- Contact pad on the output stud of a 400 V alternator. The winding's cable lug lies under it, the site cable's lug on top.
- Stud: M10, brass, upright, in a row at 34 mm pitch.
- Insulating walls stand halfway between this stud and its neighbours, and leave about 29 mm between them at the pad's height.
- Other studs in the row carry connecting bars 5 mm thick, in the same place in the stack.
- A conical washer, 23 mm across, and a nut press the stack together.
- Current: 123 A continuous. The customer changes the upper lug on site.
- Damp outdoor air inside a closed box; 3,600 a year.

The current only crosses the pad from one lug to the other, so contact and handling settle its shape. Copper ETP is cut from sheet and tinned, which keeps the contact faces sound in damp air.

The pad is 25 mm square, so it backs the whole of the 23 mm washer through the upper lug. It has about 2 mm to the wall on each side. Over its rounded corners it measures nearly 34 mm, more than the space between the walls, so it can't spin when the customer tightens the nut.

At 5 mm it is as thick as the bars on the other studs. Pads and bars then lie level, and one length of stud serves everywhere. The hole is 11 mm, an easy fit over M10.

The model, in FreeCAD:

```python
"""Line terminal."""

import FreeCAD as App
import Part
from FreeCAD import Vector

CLEAR = {3: 3.4, 4: 4.5, 5: 5.5, 6: 6.6, 8: 9, 10: 11, 12: 13.5, 16: 16.5}
STUD_PITCH = 34
LINK_W, LINK_T = 25, 5
studs = 1
sensing = False

length = (studs - 1) * STUD_PITCH + LINK_W
part = Part.makeBox(LINK_W, length, LINK_T, Vector(-LINK_W / 2, -length / 2, 0))
corners = [e for e in part.Edges if e.BoundBox.ZLength > LINK_T / 2]
part = part.makeFillet(2, corners)

for i in range(studs):
    y = (i - (studs - 1) / 2) * STUD_PITCH
    part = part.cut(Part.makeCylinder(CLEAR[10] / 2, LINK_T + 2, Vector(0, y, -1)))
if sensing:
    part = part.cut(Part.makeCylinder(4 / 2, LINK_T + 2, Vector(0, 0, -1)))

result = part
Part.show(result)
```
